- Ties together the two deck plates of a survey drone beside the large opening for its battery, so that the plates don't slide over each other when the frame twists.
- The plates are parallel, 2 mm thick, with 36 mm between their inner faces. Each has three 3.4 mm holes in a line, 46 mm apart, for M3 × 8 screws. The upper holes lie straight above the lower ones.
- Room, from the line of holes: 4 mm on the battery's side, 5 mm on the other. Cables pass 57 mm from the middle hole at both ends.
- Load: vertical shear of up to 270 N from end to end, reversing with every yaw command.
- Outdoors, -20 to 50 °C. Every gram flies.
- 400 a year.

The shear wants a thin sheet, and the screws want thick metal. I mill both from one block of 6061, 100 by 36 by 6 mm.

Two pockets, 4.5 mm deep, leave a 1.5 mm skin. At 270 N / (1.5 × 31 mm) it sees about 6 MPa, so stiffness and handling set its thickness, not strength. Three posts, 8 mm wide, stand at the screws, and 2.5 mm flanges run along both edges.

The shear also pushes along the edges: 270 N × 100 / 36 = 750 N, or 250 N per screw. Each post is tapped M3 from both ends, 8.5 mm deep, and the screw reaches 6 mm into it. That leaves 1.5 mm of metal beside the thread at its thinnest.

The pockets take the piece from 58 g to about 30 g. They open to one side only, with 5.5 mm corners, and both edges are finished in one set-up so that they are parallel.

The part in CadQuery (millimetres):

```python
"""Web."""

import cadquery as cq

DECK = 18  # half the room between the plates
TAP_DRILL = {3: 2.5, 4: 3.3, 5: 4.2, 6.35: 5.65}
M3_BLIND = (8.5, 10.5)
WEB_L = 100
WEB_T = 6
WEB_SKIN = 1.5
WEB_FLANGE = 2.5
WEB_POST = 8
WEB_PITCH = (WEB_L - WEB_POST) / 2


def tapped(part, side, d, depth, drilled):
    return (
        part.faces(side)
        .workplane(origin=(0, 0, 0))
        .rarray(WEB_PITCH, 1, 3, 1)
        .hole(d, depth)
        .rarray(WEB_PITCH, 1, 3, 1)
        .hole(TAP_DRILL[d], drilled)
    )


pockets = (
    cq.Workplane("XZ", origin=(0, WEB_T / 2, 0))
    .rarray(WEB_PITCH, 1, 2, 1)
    .rect(WEB_PITCH - WEB_POST, 2 * (DECK - WEB_FLANGE))
    .extrude(WEB_T - WEB_SKIN)
    .edges("|Y")
    .fillet(5.5)
)

web = cq.Workplane("XY").box(WEB_L, WEB_T, 2 * DECK).cut(pockets)
for side in (">Z", "<Z"):
    web = tapped(web, side, 3, *M3_BLIND)

result = web
```
